The same small gear is used twice in a toy's drive: on the motor, at 6,000 rpm, and on the next shaft, at about 1,700 rpm.

Both mates are nylon, module 0.5, 20 degree pressure angle:
- a 32-tooth crown at right angles, to be turned at 3.56 to 1, its teeth shaped for a pinion with a profile shift of +0.3;
- a 23-tooth spur wheel, 2.6 mm wide, at 8.0 mm centres, with a profile shift of −0.3.

Both shafts are 2 mm steel, knurled where the gear sits. On the second, the seat is 2.6 mm long and ends at a 2.8 mm collar. Torque reaches about 3 mN m when the toy skids against a wall. Grease is applied once, at assembly. The toy is built 100,000 times a year, so 200,000 gears are needed.

32/3.56 gives 9 teeth, and (9 + 23) × 0.25 gives the 8.0 mm centres. So few teeth have weak roots, and the mating wheel's shift of −0.3 allows +0.3 here. That thickens the teeth and raises the root circle to 3.55 mm, leaving 0.8 mm of wall over the bore.

Acetal runs well against nylon and is springy enough for a press fit. The bore is 1.95 mm on the 2 mm knurled shaft, with a lead-in. At 3 mN m the tooth force is 3/2.25 = 1.3 N, which is light for a tooth 2.6 mm wide. That width fills the seat up to the collar and matches the spur wheel.

It is injection moulded, with teeth and bore in the same mould half, so that they stay concentric.

CAD program (FreeCAD, mm):

```python
"""Pinion."""

import math
import FreeCAD as App
import Part
from FreeCAD import Vector

LEAD = 0.3  # default lead-in chamfer; this gear's bore has 0.2
MODULE, PRESSURE, BACKLASH, SHIFT = 0.5, 20, 0.14, 0.3  # the shift thickens the teeth
Z_PINION = 9
PRESS_BORE = 1.95
SPUR_W = 2.6


def cos(angle):
    return math.cos(math.radians(angle))


def tan(angle):
    return math.tan(math.radians(angle))


def bore(d, start, end, lead=LEAD):
    """A bore along z, d across at its end, with a lead-in at its start."""
    way = math.copysign(1, end - start)
    axis = Vector(0, 0, way)
    mouth = Part.makeCone(d / 2 + lead, d / 2, lead, Vector(0, 0, start), axis)
    shaft = Part.makeCylinder(d / 2, abs(end - start) - lead, Vector(0, 0, start + way * lead), axis)
    return mouth.fuse(shaft)


def involute(angle):
    return math.tan(angle) - angle


def half_tooth(teeth, r, shift):
    """Half the angle that a spur tooth takes at radius r, in radians, without backlash."""
    base = MODULE * teeth / 2 * cos(PRESSURE)
    return (math.pi / 2 + 2 * shift * tan(PRESSURE)) / teeth + involute(math.radians(PRESSURE)) - involute(math.acos(min(base / r, 1)))


def spur(teeth, start, end, shift=0):
    """Involute teeth, the first along +x."""
    pitch = MODULE * teeth / 2
    root, tip = pitch - (1.25 - max(shift, 0)) * MODULE, pitch + (0.9 + shift / 2) * MODULE
    low = max(root + 0.05, pitch * cos(PRESSURE))
    flank = [(r, half_tooth(teeth, r, shift) - BACKLASH / 4 / pitch) for r in (root, low, (low + tip) / 2, tip)]

    def side(n, way):
        angles = [(r, 2 * math.pi * n / teeth + way * a) for r, a in flank]
        return [Vector(r * math.cos(t), r * math.sin(t), start) for r, t in angles]

    edges = []
    for k in range(teeth):
        up, down, following = side(k, -1), side(k, 1), side(k + 1, -1)
        edges += [
            Part.makeLine(up[0], up[1]),
            Part.Arc(up[1], up[2], up[3]).toShape(),
            Part.makeLine(up[3], down[3]),
            Part.Arc(down[3], down[2], down[1]).toShape(),
            Part.makeLine(down[1], down[0]),
            Part.makeLine(down[0], following[0]),
        ]
    return Part.Face(Part.Wire(edges)).extrude(Vector(0, 0, end - start))


gear = spur(Z_PINION, 0, SPUR_W, SHIFT)
gear = gear.cut(bore(PRESS_BORE, 0, SPUR_W, 0.2))

result = gear
Part.show(result)
```
